Two 33 mm ceramic tubes, axes 51 mm apart, must stay centred in a 45 × 96 mm earthed metal room while sand with 0.5 mm grains is poured past them. The piece slides in with the tubes, past ledges that stand 1.2 mm in from the long walls over their middle 50 mm. Live bands of 17 mm radius touch its face, at up to 780 V, and need 7 mm of surface path to the walls. From each tube a 0.61 mm strip passes through it, 18.6 to 25.8 mm from the axis and up to 1.24 mm off a line turned 30° from the line of centres. Expect about 520 °C; 40,000 a year.

Few sheet insulators bear 520 °C; phlogopite mica does, and a steel-rule die cuts it cheaply. I use 1.5 mm board.

The board touches the room only at four corner pads, 8 mm square, with 0.3 mm of play a side. The corners are the points furthest from the live bands, so the surface path there is over 9 mm. Between the pads the edge stands back 2.3 mm. Sand runs through that gap, and the ledges pass with at least 0.8 mm to spare.

The tube holes are 33.6 mm, again 0.3 mm a side, and leave webs of 3.4 mm, enough for a die-cut board. From each hole a keyway 5 mm wide runs out at 30° to 27 mm from the tube's axis. It takes the strip on either side of its centreline, so one shape serves both ends of the tubes.

The model, in OpenSCAD:

```openscad
// Spacer.

$fn = 96;

WIDTH = 50;
HEIGHT = 107;
WALL = 2.5;
EDGE_R = 0.5;
GROOVE_DEPTH = 6;
ROOM_W = WIDTH - 2 * WALL;
ROOM_H = HEIGHT - GROOVE_DEPTH - 2 * WALL;
CORE_D = 33;
CORE_SPACING = 51;
EAR_SWING = 30;
SPACER_T = 1.5;
SPACER_PLAY = 0.3;
SPACER_RELIEF = 2.3;
SPACER_PAD = 8;
KEY_W = 5;
KEY_TO = 27;
play = SPACER_PLAY;

// upper, lower; y points along the keyway
module core_axes() {
    for (turn = [180, 0])
        rotate(turn) translate([0, -CORE_SPACING / 2]) rotate(EAR_SWING) children();
}

// rounds outer and inner corners alike
module fillet_all(r) {
    offset(r = -r) offset(delta = r)
        offset(r = r) offset(delta = -r)
            children();
}

module outline() {
    difference() {
        fillet_all(EDGE_R) {
            square([ROOM_W - 2 * SPACER_RELIEF, ROOM_H - 2 * SPACER_RELIEF], center = true);
            for (x = [-1, 1], y = [-1, 1])
                translate([x * (ROOM_W - 2 * play - SPACER_PAD) / 2,
                           y * (ROOM_H - 2 * play - SPACER_PAD) / 2])
                    square(SPACER_PAD, center = true);
        }
        core_axes() {
            circle(r = CORE_D / 2 + play);
            hull()
                for (y = [KEY_W / 2, KEY_TO - KEY_W / 2])
                    translate([0, y]) circle(d = KEY_W);
        }
    }
}

linear_extrude(height = SPACER_T, center = true) outline();
```
